Please design one spacer for two places in the car. Four go under the motor driver board and two under the base of the sensor head, which makes 60,000 a year.

The driver board is 1.6 mm thick, with 3.2 mm holes whose centres are 3.5 mm from its edge. Solder tails hang up to 3 mm below it. It stands on a 4 mm deck, and the next deck is 35 mm above that one. The board's heat sink reaches 25.9 mm above the board's underside and needs air over it. The head's base is 2.5 mm thick and stands on a 3 mm deck; screw heads 1.3 mm high hang below it. In both places an M3 x 16 screw passes through everything into a nut 2.4 mm high. The loads are only the screw's own clamping and a few newtons from handling.

Height is the one real choice. Under the driver it must exceed 3 mm for the solder tails and stay below 9.1 mm for the heat sink. At 6 mm there is 3 mm of air under the tails and 3.1 mm over the heat sink.

The same 6 mm suits the shared screw. The driver's stack is 1.6 + 6 + 4 + 2.4 = 14 mm and the head's is 13.9 mm, so 16 mm fills the nut in both.

The screw goes right through to a nut, so the spacer needs no thread. The plain bore is 3.2 mm, like the board's holes. A bore of 3.0 mm would be too tight: an M3 thread may measure 2.98 mm before plating, so only 0.02 mm of play would be left and some spacers would stick on their screws. The 3.2 mm bore still keeps the spacer within 0.2 mm of the screw's centre and leaves a wall of (5 - 3.2) / 2 = 0.9 mm at the flats.

I turn it from 5 mm hexagon brass bar, which cuts fast and gives fingers or a spanner something to hold. Its corners are turned off at both ends, and it stays within the 3.5 mm to the board's edge.

The part in build123d (millimetres):

```python
"""Short standoff."""

from build123d import *

M3_CLEAR = 3.2
STANDOFF_AF = 5
SHORT_STANDOFF = 6
STANDOFF_CHAMFER = 0.4


def hexagon(across, height, edge):
    """A hexagon prism with its corners turned off at both ends."""
    with BuildPart() as prism:
        with BuildSketch():
            RegularPolygon(across / 2, 6, major_radius=False)
        extrude(amount=height)
        with BuildSketch(Plane.XZ):
            r = across / 2 - 0.05
            Polygon((0, 0), (r, 0), (r + 2 * edge, 2 * edge), (r + 2 * edge, height - 2 * edge), (r, height), (0, height), align=None)
        revolve(axis=Axis.Z, mode=Mode.INTERSECT)
    return prism.part


with BuildPart() as post:
    add(hexagon(STANDOFF_AF, SHORT_STANDOFF, STANDOFF_CHAMFER))
    Hole(M3_CLEAR / 2)

result = post.part
```
